Six rods carry this part, and it carries the tool drive of a picking robot. It is accelerated at 2 g, so every gram counts. Datum: tool axis and the plane of the six ball centres.

- Ball studs: three pairs at 120 degrees, the first toward -y. Each pair's axis is level, 66 mm from the tool axis, with balls 110 mm apart. A stud seats 25 mm behind its ball and has an M10 thread 19 mm long. Load up to 950 N a ball, across the stud.
- Tool reducer, from above: spigot 76 mm; flange 96 mm across and 7 mm thick, seated 3 mm above the ball plane. Six M4 screws on an 85 mm circle, the first at 15 degrees from x.
- Cable post: foot at 10 mm height, M4 screws 61 and 69 mm from the axis, toward 150 degrees.
- A zero mark underneath at 82.5 degrees.
- 300 a year, dry hall.

Each ball puts 950 x 25 = 24 N m into a thread in a part that should weigh little. That points to 7075-T6, and at 300 a year to milling from plate.

Three bars, 20 mm square and 60 mm long, lie on the stud axes. Their length puts the stud seats 25 mm behind the balls, and an M10 thread leaves 5 mm of metal to the nearest face. The threads are 21 mm deep from each end.

Between the bars the metal is cut down to a deck 13 mm thick with a 76 mm bore for the reducer. Its top is the reducer's seat, 3 mm above the ball plane. The bars end at 10 mm, level with the reducer's flange, so the cable post's foot lies flat.

The bars' long outer edges have 3 mm chamfers, and inner corners 5.5 mm radii. A shallow line underneath marks zero.

The part in CadQuery (millimetres):

```python
"""Platform."""

import math
import cadquery as cq

WRIST_R = 66
THIRDS, SIDES = (0, 120, 240), (-1, 1)
CROSS_W = 60
STUD_THREAD = 10
STUD_L = 19
BAR, BAR_EDGE, DECK_TOP = 20, 3, 3
BAR_ROOT = 5.5  # between bars and deck
WRIST_TURN = 15
WRIST_SEAT = 76
WRIST_PCD = 85
MARK_W, MARK_DEPTH, MARK_TURN = 1.5, 0.4, 67.5  # the zero line underneath: its width, depth, and angle from the reducer's first screw
MAST_AT = 30
MAST_HOLES = (31, 39)
PITCH = {3: 0.5, 4: 0.7, 5: 0.8, 6: 1, 10: 1.5, 14: 2}


def polar(radius, angle):
    return radius * math.cos(math.radians(angle)), radius * math.sin(math.radians(angle))


def ring(pcd, count, start=0):
    return [polar(pcd / 2, start + k * 360 / count) for k in range(count)]


def about_z(angle):
    return cq.Location((0, 0, 0), (0, 0, 1), angle)


PLATFORM_STUDS = [cq.Location((s * CROSS_W / 2, -WRIST_R, 0), (0, 1, 0), s * 90) for s in SIDES]
WRIST_SCREWS = ring(WRIST_PCD, 6, WRIST_TURN)
MAST = about_z(THIRDS[2]) * cq.Location((0, -MAST_AT, BAR / 2))
MAST_SCREWS = [MAST * cq.Location((0, -y, 0)) for y in MAST_HOLES]


def turned(*points):
    """A solid of revolution about z from (radius, z) corners."""
    return cq.Workplane("XZ").polyline(points).close().revolve(360, (0, 0, 0), (0, 1, 0))


def tapped(d, depth, drill_depth=None):
    """The room of a tapped hole: the thread, and the core hole beyond it."""
    core, end = (d - PITCH[d]) / 2, drill_depth or depth + 3 * PITCH[d]
    return turned((0, 0), (d / 2, 0), (d / 2, -depth), (core, -depth), (core, -end), (0, -end - core * math.tan(math.radians(20))))


def platform_outline():
    """The corners of three bars, and the deck between them."""
    inner, outer = BAR / 2 - WRIST_R, -BAR / 2 - WRIST_R
    one = [(-CROSS_W / 2, inner, 0), (-CROSS_W / 2, outer, 0), (CROSS_W / 2, outer, 0), (CROSS_W / 2, inner, 0)]
    return [(about_z(turn) * cq.Location(p)).toTuple()[0] for turn in THIRDS for p in one]


platform = (
    cq.Workplane("XY")
    .polyline(platform_outline())
    .close()
    .extrude(BAR / 2, both=True)
    .edges("|Z")
    .filter(lambda e: e.Center().Length < WRIST_R)
    .fillet(BAR_ROOT)
    .edges()
    .filter(lambda e: e.geomType() == "LINE" and abs(e.Length() - CROSS_W) < 0.01)
    .chamfer(BAR_EDGE)
)

platform = platform.cut(
    cq.Workplane("XY", origin=(0, 0, DECK_TOP)).polyline(ring(4 * (WRIST_R - BAR / 2), 3, 90)).close().extrude(BAR)
)

seat = WRIST_SEAT / 2
platform = platform.cut(turned((0, -BAR), (seat, -BAR), (seat, DECK_TOP - 0.5), (seat + 0.5, DECK_TOP), (0, DECK_TOP)))
platform = platform.cut(cq.Workplane("XY").pushPoints(WRIST_SCREWS).circle(4 / 2).extrude(BAR, both=True))

for screw in MAST_SCREWS:
    platform = platform.cut(cq.Workplane(obj=tapped(4, 9).val().moved(screw)))

platform = platform.cut(
    cq.Workplane("XY")
    .box(WRIST_R, MARK_W, 2 * MARK_DEPTH, centered=(False, True, True))
    .translate((0, 0, -BAR / 2))
    .rotate((0, 0, 0), (0, 0, 1), WRIST_TURN + MARK_TURN)
)

for turn in THIRDS:
    for stud in PLATFORM_STUDS:
        room = tapped(STUD_THREAD, STUD_L + 2, STUD_L + 6).val()
        platform = platform.cut(cq.Workplane(obj=room.moved(about_z(turn) * stud)))

result = platform
```
